We need the inner half of a small gearmotor's housing. The output axis is z; the motor lies toward -x.

The other half meets it at z 7.6 mm. Two 2.2 x 16 screws pass through at (8.8, 8.8) and (-24.2, -8.8); corners (8.8, -8.8) and (-24.2, 8.8) are for locating. Steel pins 2 x 20 stand at (0, 0) and (-11.9, 0), from z -0.2. Gears run on them: radius 9.75 from z 7.6 on the first, 9.6 from z 3 on the second.

The motor, which gets warm, is a 20.1 x 15.1 x 25 can, flats toward ±z, on axis y 0, z 7.6, front at x -27.2, with 6.1 end bosses and terminals at y ±6.6.

The chassis grips the housing at y ±11.8 and z -1.2. A blocked drive pushes the pins' outer ends apart with 36 N. The other half holds the second pin's end in a blind seat, and carries the output gear, whose bore holds the first's. Make 20,000 a year.

Parting the housing at the motor's axis lets the can, its end bosses and its terminals drop into open half-seats, so the ABS moulding needs no slides. Walls are 1.2 mm, which fit between the can and the chassis faces.

Each pin is pressed into a 1.97 mm seat. In the first post the seat is 3.7 mm deep, and the bore above it opens slightly so that the long core pin draws out; in the short second post it is about 3 mm deep. The two posts are also the gears' thrust faces. The first stops 0.15 mm short of its gear; the second ends at z = 3, where its gear rests. The long first post steadies its pin against the blocked load. The short second post could not hold that load alone: its pin relies on the seat in the other half.

Two 2 mm pegs, 2.5 mm high, stand in the corners without screws and line up the halves. Those corners are cored from outside to avoid thick lumps. A 17.5 x 16 mm window under the can lets its heat out.

The part in CadQuery (millimetres):

```python
"""Gear case."""

import math
import cadquery as cq

DRAFT, FINE_DRAFT = 1, 0.6  # on most walls; on the motor's room, the long post and deep holes
SIDES = (-1, 1)  # toward -y, toward +y
SCREW_HOLE = 2.4
MODULE = 0.5
PINION_TEETH = 10
PINION_SHIFT = 0.3
WHEEL_TEETH = 37
GEAR_CENTRES = MODULE * ((WHEEL_TEETH + PINION_TEETH) / 2 + PINION_SHIFT)
PIN_D = 2
PIN_SEAT = 1.97
PIN_BOSS_D = 4
GEAR_PLAY = 0.15
CROWN_Z = 3
MOTOR_L = 25
MOTOR_BOSS_D = 6.1
MOTOR_TAB_Y = 6.6
MOTOR_X = -27.2
MOTOR_Z = 7.6
FIRST_STEP_Z = 7.6
CASE_WALL = 1.2
CASE_HALF = 11.8
CASE_CORNER = 3
CASE_END = MOTOR_X - MOTOR_L - 0.1 - CASE_WALL
VENT_FROM, VENT_TO, VENT_W = -48, -30.5, 16  # window that lets the motor's heat out
CORNER_AT = CASE_HALF - CASE_CORNER
CASE_SCREWS = [(CORNER_AT, CORNER_AT), (MOTOR_X + CASE_CORNER, -CORNER_AT)]
CASE_PEGS = [(x, -y) for x, y in CASE_SCREWS]
CASE_PEG_D, CASE_PEG_H, PIN_Z, PIN_GRIP_Z = 2, 2.5, -0.2, 3.5


def lean(height, draft=DRAFT):
    return abs(height) * math.tan(math.radians(draft))


def boss(d, start, end, at, draft=DRAFT):
    """Round bosses or holes along z: d across at start, and narrowing toward end."""
    cone = cq.Solid.makeCone(
        d / 2,
        d / 2 - lean(end - start, draft),
        abs(end - start),
        cq.Vector(0, 0, start),
        cq.Vector(0, 0, end - start),
    )
    return cq.Workplane("XY").pushPoints(at).eachpoint(lambda loc: cone.moved(loc))


def prism(outline, x, start, end, draft=0):
    """An outline centred on x at start, extruded along z and narrowing toward end."""
    plane = cq.Plane(origin=(x, 0, start), xDir=(1, 0, 0), normal=(0, 0, end - start))
    return cq.Workplane(plane).placeSketch(outline).extrude(abs(end - start), taper=draft)


def block(x0, x1, width, start, end, corner, draft=0):
    """A block or pocket along z, of that outline at start, and narrowing toward end."""
    outline = cq.Sketch().rect(x1 - x0, width).vertices().fillet(corner)
    return prism(outline, (x0 + x1) / 2, start, end, draft)


# The rooms for the gears and the motor, with the seats in the walls between
half, front = CASE_HALF - CASE_WALL, MOTOR_X + CASE_WALL
plan = cq.Sketch().rect(half - front, 2 * half).vertices().chamfer(6.4)
gear_room = prism(plan, (front + half) / 2, MOTOR_Z, 0, DRAFT)
motor_room = block(CASE_END + CASE_WALL - 0.1, MOTOR_X + 0.1, 2 * half, MOTOR_Z, 0, 0.5, FINE_DRAFT)
vent = block(VENT_FROM, VENT_TO, VENT_W, MOTOR_Z, -CASE_WALL, 2)
motor_seats = (
    cq.Workplane("YZ", origin=(CASE_END - 1, 0, MOTOR_Z))
    .circle(MOTOR_BOSS_D / 2 + 0.05)
    .extrude(front + 2 - CASE_END)
)
terminals = (
    cq.Workplane("XY", origin=(CASE_END + CASE_WALL / 2, 0, MOTOR_Z))
    .pushPoints([(0, side * MOTOR_TAB_Y) for side in SIDES])
    .box(2 * CASE_WALL, 2, 3.2)  # for the terminals
)

pins = [(0, 0), (-GEAR_CENTRES, 0)]
pin_seats = (
    cq.Workplane("XY", origin=(0, 0, PIN_Z))
    .pushPoints(pins)
    .circle(PIN_SEAT / 2)
    .extrude(PIN_GRIP_Z - PIN_Z)
)

case = (
    block(CASE_END, CASE_HALF, 2 * CASE_HALF, MOTOR_Z, -CASE_WALL, CASE_CORNER / 2, DRAFT)
    .faces("<Z")
    .edges()
    .fillet(0.6)
    .cut(gear_room)
    .cut(motor_room)
    .cut(vent)
    .cut(motor_seats)
    .cut(terminals)
    .union(boss(PIN_BOSS_D + 0.1, 0, FIRST_STEP_Z - GEAR_PLAY, pins[:1], FINE_DRAFT))
    .union(boss(PIN_BOSS_D + 0.6, 0, CROWN_Z, pins[1:]))
    .cut(pin_seats)
    .cut(boss(PIN_D + 2 * lean(FIRST_STEP_Z - PIN_GRIP_Z, FINE_DRAFT), FIRST_STEP_Z, PIN_GRIP_Z, pins, FINE_DRAFT))
)
for pin, top in zip(pins, (FIRST_STEP_Z - GEAR_PLAY, CROWN_Z)):
    case = case.cut(boss(PIN_SEAT + 0.6, top, top - 0.3, [pin], 45))
case = (
    case.cut(boss(SCREW_HOLE + 2 * lean(MOTOR_Z + CASE_WALL, FINE_DRAFT), MOTOR_Z, -CASE_WALL, CASE_SCREWS, FINE_DRAFT))
    .union(boss(CASE_PEG_D, MOTOR_Z, MOTOR_Z + CASE_PEG_H, CASE_PEGS))
    .edges(">Z")
    .chamfer(0.3)
    .cut(boss(SCREW_HOLE + 0.3, -CASE_WALL, MOTOR_Z - CASE_WALL, CASE_PEGS))  # cores the corners under the pegs
)

result = case
```
